A field robot's battery pack slides in from the front by hand and must then stay put on rough ground. Design what it slides into. Datum: the pack's middle when home, x across, y to the rear.

- Pack: 151 wide, 204 long, 65 high, 5 kg. Two straps, 25 wide and 1.2 thick, run lengthwise round it at x = ±45. Its two leads, 4 thick, leave its side at x = 75.5 and run forward to the socket: one at y = 3.5, 16 above the pack's middle, the other at y = −3.5, 16 below it.
- A foam strip on the door pushes it rearward with 80 N. Shocks reach 2 g in any direction.
- Four M4 standoffs, ending 6 mm above the floor's underside, at x = ±90, y = −45.5 and 92.5.
- A power socket, 14 × 24 mm, stands at x = 89 with two M3 screws from below, at y = −71.5 and −59.5.
- The part itself goes in through the door, 198 wide and ending 80 above the same underside, and must be lifted 2.5 mm over the standoffs.

Five robots are built each year.

Everything here can be folded from one sheet, so it is laser-cut from 5052-H32, 1.5 mm thick, and bent, with no joints.

The floor is 196 mm wide to pass the door. Side guides stand 153 mm apart, 1 mm clear of the pack on each side. They begin only 11 mm high, so the pack is easy to enter and its lower lead passes 6 mm above them, then rise to 70 mm behind the leads and fold inward over the pack. The folds clear the batteries by 0.8 mm and stop outside the straps. With the standoffs and the lift, the tray needs 78.5 mm of the door's 80.

A 30 mm lip at the back stops the pack. Door foam and a 2 g shock give 80 + 100 = 180 N. Even at the lip's top edge, this bends it with 5.4 N m, or 73 MPa over its full width.

The guides are cut from the floor's own edges, which leaves ears at the corners for the four screws and the socket. A 44 × 140 mm window takes out weight between the straps.

The part in OpenSCAD (millimetres):

```openscad
// Battery tray. x and y are from the middle of the pack, which slides in under the guides' folded tops as far as the lip; z = 0 is the tray's underside, on the standoffs.

$fn = 96;

CLEAR_3 = 3.4;
CLEAR_4 = 4.5;
BODY_L = 496;
FRONT_Y = -BODY_L / 2;
BATTERY = [94, 151, 65];
PACK_GAP = 16;
PACK_L = 2 * BATTERY[0] + PACK_GAP;
TRAY_W = 196;
TRAY_FRONT = -216;
TRAY_T = 1.5;
TRAY_LIP = 30;
TRAY_WINDOW = [44, 140];
GUIDE_X = BATTERY[1] / 2 + 1;
GUIDE_YS = [-37, 15, 83];
GUIDE_HS = [11, 70];  // low at first, then folded over the pack
GUIDE_RETURN = 12;
TRAY_SCREWS = [for (s = [1, -1], y = [-184, -46]) [s * 90, y]];
PACK_SOCKET = [14, 24, 20];
PACK_SOCKET_X = 89;
PACK_SOCKET_SCREW = 6;
STRAP_T = 1.2;
PAD = [100, 12, 10];
PAD_SQUEEZE = 2.5;
PACK_Y = FRONT_Y + PAD[2] - PAD_SQUEEZE + PACK_L / 2;
TRAY_BACK = PACK_L / 2 + STRAP_T + TRAY_T;
PACK_SOCKET_SCREWS = [for (s = [1, -1]) [PACK_SOCKET_X, TRAY_FRONT + PACK_SOCKET[1] / 2 + s * PACK_SOCKET_SCREW]];

start = GUIDE_YS[0];
rise = GUIDE_YS[1];
end = GUIDE_YS[2];
low = GUIDE_HS[0];
high = GUIDE_HS[1];
front = TRAY_FRONT - PACK_Y;
outer = GUIDE_X + TRAY_T;
eps = 0.01;

// Rectangle from corner a to corner b, with rounded corners.
module rounded(a, b, r) {
    offset(r = r)
        translate(a + [r, r])
            square(b - a - [2 * r, 2 * r]);
}

// Section of a sheet bent round all four sides, with the sheet's thickness as inner radius.
module sheet_loop(a, b) {
    difference() {
        rounded(a, b, 2 * TRAY_T);
        rounded(a + [TRAY_T, TRAY_T], b - [TRAY_T, TRAY_T], TRAY_T);
    }
}

// Floor and back lip, y across and z up.
module floor_section() {
    intersection() {
        sheet_loop([front - 10, 0], [TRAY_BACK, TRAY_LIP + 10]);
        translate([front, 0])
            square([TRAY_BACK - front, TRAY_LIP]);
    }
}

module low_section() {
    intersection() {
        sheet_loop([-outer, 0], [outer, high]);
        translate([-outer - 1, -1])
            square([2 * outer + 2, low + 1]);
    }
}

module folded_section() {
    opening = outer - GUIDE_RETURN;
    difference() {
        sheet_loop([-outer, 0], [outer, high]);
        translate([-opening, high - 2 * TRAY_T])
            square([2 * opening, 3 * TRAY_T]);
    }
}

// Stands an x-z section up from y0 to y1.
module along_y(y0, y1) {
    translate([0, y1, 0])
        rotate([90, 0, 0])
            linear_extrude(y1 - y0)
                children();
}

difference() {
    union() {
        difference() {
            translate([-TRAY_W / 2, 0, 0])
                rotate([90, 0, 90])
                    linear_extrude(TRAY_W)
                        floor_section();
            for (s = [1, -1])
                translate([s * (GUIDE_X - TRAY_T + 20), (start + end) / 2, 0])
                    cube([40, end - start + 4, 4 * TRAY_T], center = true);
        }
        along_y(start, rise) low_section();
        along_y(rise, end) folded_section();
    }

    translate([0, (front + TRAY_BACK) / 2, -eps])
        linear_extrude(TRAY_T + 2 * eps)
            rounded(-TRAY_WINDOW / 2, TRAY_WINDOW / 2, 8);

    for (set = [[CLEAR_4, TRAY_SCREWS], [CLEAR_3, PACK_SOCKET_SCREWS]])
        for (p = set[1])
            translate([p[0], p[1] - PACK_Y, -eps])
                cylinder(d = set[0], h = TRAY_T + 2 * eps);
}
```
